Iron for the stator of a two-pole, three-phase induction motor: 0.32 N m at 400 Hz.

- Datum: the shoulder in the aluminium core against which the front face rests, measured rearward.
- Core bore: Ø51.94; it must grip the iron by friction.
- Rotor: Ø24.5, running inside with a gap of 0.25.
- Winding: 72 turns a phase, each of six 0.38 mm wires. Copper may fill half of a slot at most. The wires go in from the bore.
- End turns need 22 mm beyond each face, clearance included. The housings stand at -22 and +92.
- Insulating film lines the slots, so no sharp corners at their floor.
- Yearly need: 3,000.

At 400 Hz solid iron would overheat, so the stack is stamped from 0.35 mm electrical sheet, interlocked, and ground to Ø52 outside and 25 in the bore. Between the housings 114 mm is free; less 44 for the end turns, that leaves 70.

Twelve slots give two per pole and phase. Each holds 36 conductors of 0.68 mm², 24.5 mm² of copper in a 57 mm² slot, or 43 %.

The teeth have parallel flanks, 2.1 apart, so flux density stays even along them. The ring behind carries half a pole's flux, about 1.9 times one tooth's peak. That asks for 4.0 mm at equal density; it has 4.6 behind the middle of a slot and 4.4 at its narrowest, behind the floor corners.

Slot mouths are 2 wide, enough to feed the wires through one by one. The tooth tips are 0.7 thick, two sheets, so the punch does not tear them. Floor corners have a 1.2 radius for the film.

The model, in FreeCAD:

```python
"""Stator stack."""

from math import cos, radians, tan

import FreeCAD as App
import Part
from FreeCAD import Vector

STATOR_D, STATOR_BORE, STACK_L = 52, 25, 70
SLOT_N, SLOT_TOP, SLOT_FLOOR, SLOT_MOUTH, SLOT_FILLET, TOOTH_W = 12, 13.2, 21.4, 2, 1.2, 2.1


def slot_half_width(x, inset=0):
    """Half a slot at x from the axis, between teeth with parallel flanks."""
    half = radians(180 / SLOT_N)
    return x * tan(half) - (TOOTH_W / 2 + inset) / cos(half)


def slot_corners(inner, outer, inset):
    return [Vector(x, side * slot_half_width(x, inset), 0)
            for x, side in ((inner, -1), (outer, -1), (outer, 1), (inner, 1))]


def slot_solid(top, inset=0):
    corners = slot_corners(top, SLOT_FLOOR - inset, inset)
    slot = Part.Face(Part.makePolygon(corners + corners[:1])).extrude(Vector(0, 0, STACK_L))
    floor_edges = [e for e in slot.Edges
                   if e.BoundBox.ZLength > STACK_L / 2 and e.CenterOfMass.x > (top + SLOT_FLOOR) / 2]
    return slot.makeFillet(SLOT_FILLET - inset, floor_edges)


stock = 0

stack = Part.makeCylinder(STATOR_D / 2 + stock, STACK_L)
stack = stack.cut(Part.makeCylinder(STATOR_BORE / 2 - stock, STACK_L))

mouth = Part.makeBox(2 * SLOT_MOUTH, SLOT_MOUTH, STACK_L,
                     Vector(STATOR_BORE / 2 - SLOT_MOUTH, -SLOT_MOUTH / 2, 0))
slot = slot_solid(SLOT_TOP).fuse(mouth).removeSplitter()
for i in range(SLOT_N):
    stack = stack.cut(slot.rotated(Vector(0, 0, 0), Vector(0, 0, 1), i * 360 / SLOT_N))

result = stack
Part.show(result)
```
